This part carries two neighbouring motors and their ducts on a small quadcopter, and passes their loads to the body. From the craft's centre, x right and y forward, the motor axes are at (±58.5, 46.5).

- **Motors:** four M2 screws on a 12 mm circle; the shaft's end needs a 5 mm hole.
- **Body:** a flat deck below and two 5.6 mm pillars above, at (±11, 31.1), with M3 screws running through. The pillars leave 3 mm for this part.
- **Ducts:** M2 screws from below at 39.5 mm from each motor axis: one straight outward on the line from pillar to motor, two at 11° either side of straight inward.
- **Boards:** keep behind y 20 free.

Each motor lifts with 4 N. A crash puts 30 N downward on the outer duct screw, and nothing may stay bent. The part lies in the propellers' airstream, so keep it narrow. We make 4,000 a year.

The crash load sizes it. From the outer duct screw to the pillar is 89.4 mm, and the arm there is 9.3 mm wide with a 3.2 mm hole. At 3 mm thick that gives 30 × 89.4 / 9.1 = 295 MPa. Ordinary 6061 would yield at about 275, so the plate is 7075-T6, good for about 500.

Both arms form one shallow V, swept 18°, so each centre line runs straight from pillar to motor. Joining them carries the bending across to the far pillar. The knee is rounded at 15 mm.

Toward the tip the moment falls, and the arm tapers from 9.7 mm at the knee to 6.2 mm, which blocks less air. It swells to a 17 mm round pad under the motor, blended at 6 mm, and to a cross ear 6.4 mm wide for the two inner duct screws.

The outline is laser-cut from flat sheet and the holes are drilled. Tumbling takes off the edges before anodising.

The model, in FreeCAD:

```python
"""Arm plate. The front pair of arms, as one shallow V; the rear pair is the same plate turned round."""

import FreeCAD as App
import Part
from FreeCAD import Vector
from math import cos, hypot, radians, sin, tan

MOTOR_X, MOTOR_Y = 58.5, 46.5
SWEEP = 18  # of each arm, from the crosswise direction
ARM_T = 3
M3_CLEAR, M2_CLEAR = 3.2, 2.2
MID_X = 11
MID_Y = MOTOR_Y - (MOTOR_X - MID_X) * tan(radians(SWEEP))  # on the arms' centre lines
ARM_ROOT_W, ARM_TIP_W = 10, 6.2
ARM_KNEE_R = 15
MOTOR_PAD_D, MOTOR_PAD_BLEND = 17, 6
MOTOR_PCD, MOTOR_HOLE_ANGLE, MOTOR_SHAFT_HOLE = 12, 45, 5  # M2 on a 12 mm circle: the seat of 1306 to 1506 motors
EAR_W, EAR_BLEND = 6.4, 2
BOSS_CIRCLE_R, BOSS_SPREAD = 39.5, 11  # one boss over the arm's tip, a pair over its root
BOSS_ANGLES = (0, 180 - BOSS_SPREAD, 180 + BOSS_SPREAD)
QUARTERS = [(1, 1), (-1, 1), (-1, -1), (1, -1)]  # front right, front left, rear left, rear right
MID_PILLARS = [Vector(sx * MID_X, sy * MID_Y, 0) for sx, sy in QUARTERS]
ROTORS = [
    App.Placement(Vector(sx * MOTOR_X, sy * MOTOR_Y, 0), App.Rotation(Vector(0, 0, 1), sy * (90 - sx * (90 - SWEEP))))
    for sx, sy in QUARTERS
]  # x runs out along the arm
BOSSES = [Vector(BOSS_CIRCLE_R * cos(radians(a)), BOSS_CIRCLE_R * sin(radians(a)), 0) for a in BOSS_ANGLES]


def plate_from(edges):
    return Part.Face(Part.Wire(edges)).extrude(Vector(0, 0, ARM_T))


def upright_edges(shape):
    """The edges through the plate's thickness, each with its centre."""
    return [(e, e.CenterOfMass) for e in shape.Edges if abs(e.CenterOfMass.z - ARM_T / 2) < 0.01]


knee = -MOTOR_X / cos(radians(SWEEP))

# about the motor's axis, x outward
root_right = Vector(knee - ARM_ROOT_W, -ARM_ROOT_W / 2, 0)
root_left = Vector(knee - ARM_ROOT_W, ARM_ROOT_W / 2, 0)
tip_right = Vector(BOSS_CIRCLE_R, -ARM_TIP_W / 2, 0)
tip_left = Vector(BOSS_CIRCLE_R, ARM_TIP_W / 2, 0)
arm = plate_from([
    Part.LineSegment(root_right, tip_right).toShape(),
    Part.Arc(tip_right, Vector(BOSS_CIRCLE_R + ARM_TIP_W / 2, 0, 0), tip_left).toShape(),
    Part.LineSegment(tip_left, root_left).toShape(),
    Part.LineSegment(root_left, root_right).toShape(),
])
arm = arm.fuse(Part.makeCylinder(MOTOR_PAD_D / 2, ARM_T)).removeSplitter()
arm = arm.makeFillet(
    MOTOR_PAD_BLEND,
    [e for e, c in upright_edges(arm) if abs(hypot(c.x, c.y) - MOTOR_PAD_D / 2) < 0.01],
)

ear_x, ear_y = BOSSES[1].x, BOSSES[1].y
ear_in, ear_out = ear_x - EAR_W / 2, ear_x + EAR_W / 2
ears = plate_from([
    Part.LineSegment(Vector(ear_out, -ear_y, 0), Vector(ear_out, ear_y, 0)).toShape(),
    Part.Arc(Vector(ear_out, ear_y, 0), Vector(ear_x, ear_y + EAR_W / 2, 0), Vector(ear_in, ear_y, 0)).toShape(),
    Part.LineSegment(Vector(ear_in, ear_y, 0), Vector(ear_in, -ear_y, 0)).toShape(),
    Part.Arc(Vector(ear_in, -ear_y, 0), Vector(ear_x, -ear_y - EAR_W / 2, 0), Vector(ear_out, -ear_y, 0)).toShape(),
])
arm = arm.fuse(ears).removeSplitter()
arm = arm.makeFillet(
    EAR_BLEND,
    [e for e, c in upright_edges(arm) if abs(c.x - ear_x) < EAR_W and abs(c.y) < ARM_ROOT_W / 2],
)

right_side = Part.makeBox(2 * MOTOR_X, 2 * MOTOR_X, ARM_T + 2, Vector(0, 0, -1))
half = arm.transformed(ROTORS[0].toMatrix()).common(right_side)
plate = half.fuse(half.mirror(Vector(0, 0, 0), Vector(1, 0, 0))).removeSplitter()
plate = plate.makeFillet(ARM_KNEE_R, [e for e, c in upright_edges(plate) if abs(c.x) < 0.01])

holes = []
for rotor in ROTORS[:2]:
    holes.append(Part.makeCylinder(MOTOR_SHAFT_HOLE / 2, ARM_T, rotor.Base))
    for i in range(4):
        a = radians(MOTOR_HOLE_ANGLE + 90 * i)
        screw = Vector(MOTOR_PCD / 2 * cos(a), MOTOR_PCD / 2 * sin(a), 0)
        holes.append(Part.makeCylinder(M2_CLEAR / 2, ARM_T, rotor.multVec(screw)))
    for boss in BOSSES:
        holes.append(Part.makeCylinder(M2_CLEAR / 2, ARM_T, rotor.multVec(boss)))
for pillar in MID_PILLARS[:2]:
    holes.append(Part.makeCylinder(M3_CLEAR / 2, ARM_T, pillar))

result = plate.cut(holes)
Part.show(result)
```
